This is the fixed core of a drone's lift motor, of which 8,000 are built a year: it carries the stator and both shaft bearings, and passes 370 N of upward thrust and 19 N m of peak torque to the arm. With z up the motor's axis from the arm's flat deck, it centres in a 38.1 mm recess 2.3 mm deep and is held from below by four M5 screws at (±18, ±33), which reach 8 mm above the deck; the stator has a 42 mm bore and sits at z 14, with coils down to z 13 beyond a radius of 37 mm; the two 15 x 32 x 9 mm bearings lie at z 7 to 16 and z 29 to 38, the lower one taking the thrust and the upper one sliding on a 2 mm high wave spring. Three 4.5 mm leads leave toward -x at z 7, 6 mm apart, and rain and dust reach the piece.

At 8,000 a year a die casting in A380 pays for its tool, and only the fits need turning. It is painted against the wet.

The shape is a tower on a flange. The flange is 88 mm across and 4 mm thick, with a rim 9.5 mm high that stays under the coils. Four 11 mm bosses give the M5 threads the rim's full height. A 38 mm spigot, 2 mm long, centres the base in the deck, and a notch in the rim lets the leads out.

The tower is 42 mm across, which leaves 5 mm of wall round the bearings. Its shoulder at z 14 carries the stator. Thrust pushes the lower bearing up against a lip at z 16, so it goes into solid metal and not into a clip. That seat is bored 31.98 mm for a press fit. The upper seat is 32.02 mm, so that its ring can slide on the spring. Stator seat and both bearing seats are turned in one chucking, which keeps them in line.

The model, in build123d:

```python
"""Motor base."""

from collections import namedtuple
from functools import cache
from math import acos, radians, sin, tan
from build123d import *

Bore = namedtuple("Bore", "at along d depth kind", defaults=["drill"])
UP = (0, 0, 1)
BOTH = (-1, 1)
DRAFT = 1
TIGHT = 0.02  # taken off the lower bearing's seat, added to the upper one's
MOTOR_SCREWS = [(18 * i, 33 * j) for i in BOTH for j in BOTH]
BASE_D, BASE_T, BASE_RIM, BASE_SPIGOT, BASE_PILOT_L = 88, 4, 9.5, 38, 2
TOWER_D, TOWER_FOOT_D, TOWER_TOP, STATOR_Z = 42, 46, 37.5, 14
BEARING_6002, MOTOR_BEARING_Z, MOTOR_LIP_D = (15, 32, 9, 20.4), (7, 29), 27
WAVE_ROOM = 2
PHASE_PITCH = 6


def outline(corners):
    """A flat face from its corners, (x, y) or (x, y, radius)."""
    points, wire = [Vector(*c[:2]) for c in corners], []
    for before, here, after, corner in zip(points[-1:] + points, points, points[1:] + points[:1], corners):
        if len(corner) < 3 or not corner[2]:
            wire.append([here])
            continue
        a, b = (before - here).normalized(), (after - here).normalized()
        half = acos(a.dot(b)) / 2
        run, crown = corner[2] / tan(half), corner[2] / sin(half) - corner[2]
        wire.append([here + a * run, here + (a + b).normalized() * crown, here + b * run])
    edges = []
    for this, following in zip(wire, wire[1:] + wire[:1]):
        if len(this) == 3:
            edges.append(Edge.make_three_point_arc(*this))
        if (following[0] - this[-1]).length > 1e-6:
            edges.append(Edge.make_line(this[-1], following[0]))
    face = Face(Wire(edges))
    return face if face.normal_at().Z > 0 else -face


def box_corners(w, h, r=0, at=(0, 0)):
    return [(at[0] + i * w / 2, at[1] + j * h / 2, r) for i, j in ((-1, -1), (1, -1), (1, 1), (-1, 1))]


def oblong(w, h, r=0, at=(0, 0)):
    return outline(box_corners(w, h, r, at))


def slab(face, start, end, draft=0, on=Plane.XY):
    """A face drawn from one height to another; with draft it narrows on the way."""
    base, way = Pos(0, 0, start) * face, Vector(0, 0, end - start)
    if draft:
        base = base if base.normal_at().Z * way.Z > 0 else -base
        return on.location * Solid.extrude_taper(base, way, draft)
    return on.location * Solid.extrude(base, way)


def pocket(face, start, end, draft=0, on=Plane.XY):
    add(slab(face, start, end, draft, on), mode=Mode.SUBTRACT)


def turned(profile, at=(0, 0)):
    """A solid of revolution about an upright axis, from (radius, z) corners."""
    return Pos(*at) * Solid.revolve(Plane.XZ.location * outline(profile), 360, Axis.Z)


def cone(d, start, end, draft=DRAFT, at=(0, 0)):
    """A round boss or core pin: d across at its start, narrowing toward its end."""
    return turned([(0, start), (d / 2, start), (d / 2 - abs(end - start) * tan(radians(draft)), end), (0, end)], at)


def drill(bores):
    add([Solid.make_cylinder(b.d / 2, b.depth, Plane(b.at, z_dir=b.along)) for b in bores], mode=Mode.SUBTRACT)


BASE_BORES = [Bore((x, y, 0), UP, 5, BASE_RIM, "tap") for x, y in MOTOR_SCREWS]
BASE_SEATS = (MOTOR_BEARING_Z[0] + BEARING_6002[2], MOTOR_BEARING_Z[1] - WAVE_ROOM)
BASE_SEAT_R, SLIDING_SEAT_R, CAST_STOCK = (BEARING_6002[1] - TIGHT) / 2, (BEARING_6002[1] + TIGHT) / 2, 0.6  # N7 below, G7 above


@cache
def base_casting():
    """The motor's base as cast, with stock on its seats; parted at the underside of the flange."""
    bore, lip, s = BEARING_6002[1] / 2 - CAST_STOCK, MOTOR_LIP_D / 2, CAST_STOCK
    with BuildPart() as part:
        add(turned([(bore + 0.2, -BASE_PILOT_L - s), (BASE_SPIGOT / 2 + s - 0.1, -BASE_PILOT_L - s), (BASE_SPIGOT / 2 + s, -s), (BASE_D / 2 + s, -s),
                    (BASE_D / 2 + s - 0.3, BASE_RIM), (BASE_D / 2 - 2.6, BASE_RIM), (BASE_D / 2 - 2.9, BASE_T, 1), (TOWER_FOOT_D / 2 + 0.3, BASE_T, 1.5),
                    (TOWER_FOOT_D / 2, STATOR_Z + s), (TOWER_D / 2 + s + 0.2, STATOR_Z + s), (TOWER_D / 2 + s - 0.3, TOWER_TOP + s),
                    (bore + 0.2, TOWER_TOP + s), (bore - 0.1, BASE_SEATS[1] + s), (lip, BASE_SEATS[1] + s), (lip + 0.4, BASE_SEATS[0] - s),
                    (bore - 0.3, BASE_SEATS[0] - s)]))
        add([cone(11, 1, BASE_RIM, 2, at) for at in MOTOR_SCREWS])
        add([cone(3.8, BASE_RIM, -s, 2, at) for at in MOTOR_SCREWS], mode=Mode.SUBTRACT)
        pocket(oblong(14, 4 * PHASE_PITCH, 2, (-BASE_D / 2, 0)), BASE_RIM + 1, BASE_T, 3)
    return part.part


bore, upper = BASE_SEAT_R, SLIDING_SEAT_R
with BuildPart() as part:
    add(base_casting())
    for stock in ([(0, -5), (50, -5), (50, BASE_RIM), (BASE_D / 2, BASE_RIM), (BASE_D / 2, 0), (BASE_SPIGOT / 2, 0), (BASE_SPIGOT / 2, -BASE_PILOT_L), (bore + 0.5, -BASE_PILOT_L),
                   (bore, -BASE_PILOT_L + 0.5), (bore, BASE_SEATS[0]), (0, BASE_SEATS[0])],
                  [(0, 45), (30, 45), (30, STATOR_Z), (TOWER_D / 2 - 0.02, STATOR_Z), (TOWER_D / 2 - 0.02, TOWER_TOP - 0.5), (TOWER_D / 2 - 0.5, TOWER_TOP),
                   (upper + 0.5, TOWER_TOP), (upper, TOWER_TOP - 0.5), (upper, BASE_SEATS[1]), (0, BASE_SEATS[1])]):
        add(turned(stock), mode=Mode.SUBTRACT)
    drill(BASE_BORES)

result = part.part
```
